Holder for the blade motor of a robotic mower, 20,000 a year. Datum: the motor's mounting face, z 0 on the spindle, z up, x forward, mm.

Motor: 57 across, 50 high, stands on z 0. Pilot 14; four M4 on a 38 circle at 45°, driven from the wet side, with flange sealant round them on z 0. The 8 mm shaft leaves downward through a lip seal 8 × 16 × 5. The lead leaves upward.

Pins, 5.96 across, along y: at (x 42, z 52) and (42, 84) for two links 38 wide; at (−56, 84) for a lift shoe 35 wide. Pin length allows 46 over the outside.

Below: a guard meets z −10.25 with four 2.9 screws on a 53 circle, at 22.5° and every 90°. It squeezes a rubber flange, 59.4 to 64.4 across, against z −9. The boot above that flange leaves 68 across.

A blocked cutter loads the lower link pin with 555 N. Outside below is wet; inside must stay dry.

The 555 N on the lower pin settles the material. Two cheeks of 2.7 mm bear it at 555 / (2 × 2.7 × 6) = 17 MPa, which PA6-GF30 holds where polypropylene would creep.

One injection moulding joins the cup, the cheeks and the seal's seat, so all stand true to the spindle. The three pairs of eyes are reamed in one jig to 6 mm, because their play decides how level the disc runs.

The cup is 58 mm inside at the motor's face, and widens upward for draft. Its wall is about 2.8 mm, which keeps it inside the boot. It rises 91 mm above that face to carry the upper pins, and a notch lets the lead out.

The cheeks stand at y ±21 and run forward to the links and aft to the lift pin. The floor is 3 mm, with a boss below for the seal. Four more bosses end 1.25 mm beyond the rim, so they set how far the rubber is squeezed.

CAD program (CadQuery, mm):

```python
"""Motor cup. x 0, y 0 is the spindle; z counts from the ground, so the motor's mounting face lies at z 101."""

import math
import cadquery as cq

WALL = 3
PILOT_DRAFT = 0.5
CLEAR = 4.5
SMALL_PILOT = 2.25
SMALL_BOSS = 6
COVE = WALL / 2
ROOT = 0.75
PIN_D = 6
SPINDLE_X = 175
CUT_Z = 65
CUP_Z, CUP_R, BLADE_MOTOR_SCREW_R = CUT_Z + 36, 32, 19
CUP_RIM_Z = CUP_Z - 9
CUP_SCREW_R = 26.5
BEAD_GAP = 1.25
LINK, LINK_X, LINK_Z = 90, 307, (153, 185)  # the links' length, and x and heights of their forward pins; x from the rear axle, as in SPINDLE_X and LIFT_PIN_X
LIFT_PIN_X = 119


def tan(degrees):
    return math.tan(math.radians(degrees))


def polar(r, degrees, x=0, y=0):
    return x + r * math.cos(math.radians(degrees)), y + r * math.sin(math.radians(degrees))


def post(x, y, z0, z1, d, draft=0.5):
    """A round post, or the pin of a cored hole: d across at its tip z1, growing toward its root z0."""
    height = abs(z1 - z0)
    cone = cq.Solid.makeCone(d / 2 + height * tan(draft), d / 2, height, cq.Vector(x, y, z0), cq.Vector(0, 0, math.copysign(1, z1 - z0)))
    return cq.Workplane(obj=cone)


def pilot(x, y, mouth, floor, d):
    """A cored hole for a thread-forming screw."""
    return post(x, y, mouth, floor, d - 2 * abs(floor - mouth) * tan(PILOT_DRAFT), PILOT_DRAFT)


def fin(x0, x1, y, root, tip, thick=1.8):
    """A rib from x0 to x1, thick at its free edge and drafted toward its root."""
    length, growth = x1 - x0, 2 * (root - tip) * tan(0.5)
    return (
        cq.Workplane("XY", origin=((x0 + x1) / 2, y, tip))
        .rect(length, thick)
        .workplane(offset=root - tip)
        .rect(length + growth, thick + growth)
        .loft(ruled=True)
    )


CUP_PIN_X, CUP_TOP = LINK_X - LINK, LINK_Z[1] + 7
BLADE_MOTOR_SCREWS = [polar(BLADE_MOTOR_SCREW_R, 45 + 90 * k) for k in range(4)]
CUP_SCREWS = [polar(CUP_SCREW_R, 22.5 + 90 * k) for k in range(4)]
CUP_EYES = [*[(CUP_PIN_X - SPINDLE_X, z) for z in LINK_Z], (LIFT_PIN_X - SPINDLE_X, LINK_Z[1])]
LEAD_NOTCH = [(-17, CUP_TOP), (-10, CUP_Z + 54), (10, CUP_Z + 54), (17, CUP_TOP)]


def motor_cup(eyes):
    (nose, low), _, (tail, high) = CUP_EYES
    tail_view = (
        cq.Workplane("XZ")
        .polyline([(tail - 6.5, CUP_TOP), (tail - 6.5, high - 7), (tail + 5, high - 7), (-20, high - 28), (-20, CUP_TOP)])
        .close()
        .extrude(30, both=True)
    )

    cup = post(0, 0, CUP_TOP, CUP_RIM_Z, 2 * CUP_R - 0.6, 0.75)
    for y in (21.2, -21.2):
        cup = cup.union(fin(22, nose + 7, y, CUP_TOP, low - 7, 2.6))
        cup = cup.union(fin(tail - 8, -22, y, CUP_TOP, low - 7, 2.6).intersect(tail_view))

    # the upright corners between the fins and the cup
    cup = (
        cup.edges()
        .filter(lambda e: abs(e.tangentAt(0.5).z) > 0.9 and 20 < abs(e.Center().x) < 30 and abs(e.Center().y) > 15)
        .fillet(ROOT)
    )

    cup = cup.cut(post(0, 0, CUP_TOP, CUP_Z, 58, 0.75)).cut(post(0, 0, CUP_RIM_Z, CUP_Z - WALL, 58, 1))
    cup = cup.edges(cq.selectors.BoxSelector((-1, -1, CUP_Z - WALL - 0.5), (1, 1, CUP_Z + 0.5))).fillet(COVE)

    cup = cup.cut(cq.Workplane("XZ").polyline(LEAD_NOTCH).close().extrude(40))  # lets the motor's lead out

    # seat of a lip seal 8 x 16 x 5; the motor's pilot
    cup = cup.union(post(0, 0, CUP_Z - 1, CUP_Z - 8, 21))
    cup = cup.cut(cq.Workplane("XY", origin=(0, 0, CUP_Z - 8)).circle(16 / 2).extrude(8 - WALL))
    web = cq.Workplane("XY", origin=(0, 0, CUP_Z - WALL))
    cup = cup.cut(web.circle(14.1 / 2).extrude(WALL))
    cup = cup.cut(web.pushPoints(BLADE_MOTOR_SCREWS).circle(CLEAR / 2).extrude(WALL))

    for x, y in CUP_SCREWS:
        cup = cup.union(post(x, y, CUP_Z - 1, CUP_RIM_Z - BEAD_GAP, SMALL_BOSS))
    for x, y in CUP_SCREWS:
        cup = cup.cut(pilot(x, y, CUP_RIM_Z - BEAD_GAP, CUP_Z - 2.2, SMALL_PILOT))

    # holes that are reamed through both cheeks in one pass
    return cup.cut(cq.Workplane("XZ").pushPoints(eyes).circle(PIN_D / 2).extrude(30, both=True))


result = motor_cup(CUP_EYES)
```
